An idler roller at the end of a belt conveyor runs on a standing axle, and the belt is tightened by pulling that axle outward. We need the axle, 60 a year.

From the roller's middle, on both sides:
- Bearing, 17 x 35 x 10, from 117 to 127. Its outer ring is pressed into the roller.
- Loose spacer ring, 17.5 bore, between bearing and rail.
- Rail from 130 to 170, with a level slot 17.1 high that guides the axle.
- M6 take-up screw at 178. It lies along the conveyor, square to the axle, and pulls it outward.

The belt pulls with up to 500 N in all. The axle may not turn. It must slide into the bearings at assembly, and may not slip out of them endways later.

The belt's pull goes from the bearings out to the screws, so the axle works as a beam. I turn it from 22.225 mm bright bar in stainless 303.

Both ends are 17 mm, to suit the bearings and to slide in the rails' slots. As drawn, at 17.000, they don't yet slide into the bearings, whose bores run from 16.992 to 17.000. They must be turned to 17 f6, which is 16.973 to 16.984 and leaves 0.008 to 0.027 of play. The shoulders at ±117 stand behind the inner rings and space the bearings. Between them the bar needs no turning.

An M6 thread goes right across each end at ±178. It gives the screw 17 mm of thread, and the screws keep the axle from turning. The tips are at ±186, which leaves 5 mm of metal outside the holes.

Each screw takes 250 N. The bearing's middle is 56 mm further in, so the bending moment there is 14 N m. On 17 mm diameter that is 29 MPa, low enough for years of steady pull.

The part in FreeCAD (millimetres):

```python
"""Idler axle."""

import math
import FreeCAD as App
import Part
from FreeCAD import Vector

RIGHT = Vector(1, 0, 0)
SIDES = (-1, 1)
LEAD_IN = 0.5
RAIL_Y, RAIL_W = (398, 698), 40
LANE_W = RAIL_Y[1] - RAIL_Y[0] - RAIL_W
LANE_OUT = LANE_W / 2 + RAIL_W
ROLLER_W = 254
IDLER_D, IDLER_BAR = 17, 22.225  # the axle carries the belt's pull out to the take-up screws
IDLER_BEARING = (IDLER_D, 35, 10)
TENSION_T = 16


def turned(profile):
    """Revolves (radius, z) about z."""
    points = [Vector(r, 0, z) for r, z in profile]
    face = Part.Face(Part.makePolygon(points + points[:1]))
    return face.revolve(Vector(0, 0, 0), Vector(0, 0, 1), 360)


def holes(shape, spots, way, d, depth):
    return shape.cut([Part.makeCylinder(d / 2, depth, spot, way) for spot in spots])


def shaft_end(steps):
    """The profile of (diameter, end) steps from a shaft's tip inward, each with its lead-in, as far as the bare bar."""
    profile = []
    for (d, end), (_, shoulder) in zip(steps, steps[1:]):
        lead = min(LEAD_IN, d / 2 - profile[-1][0]) if profile else LEAD_IN
        if lead == LEAD_IN:
            profile.append((d / 2 - lead, end))
        profile += [(d / 2, end - math.copysign(LEAD_IN, end)), (d / 2, shoulder)]
    return profile + [(steps[-1][0] / 2, steps[-1][1])]


AXLE_TIP = LANE_OUT + TENSION_T


def idler_axle_end(side):
    return shaft_end([(IDLER_D, side * AXLE_TIP), (IDLER_BAR, side * (ROLLER_W / 2 - IDLER_BEARING[2]))])


axle = turned([(0, -AXLE_TIP), *idler_axle_end(-1), *idler_axle_end(1)[::-1], (0, AXLE_TIP)])
axle = holes(axle, [Vector(-IDLER_D, 0, side * (AXLE_TIP - TENSION_T / 2)) for side in SIDES], RIGHT, 6, 2 * IDLER_D)

result = axle
Part.show(result)
```
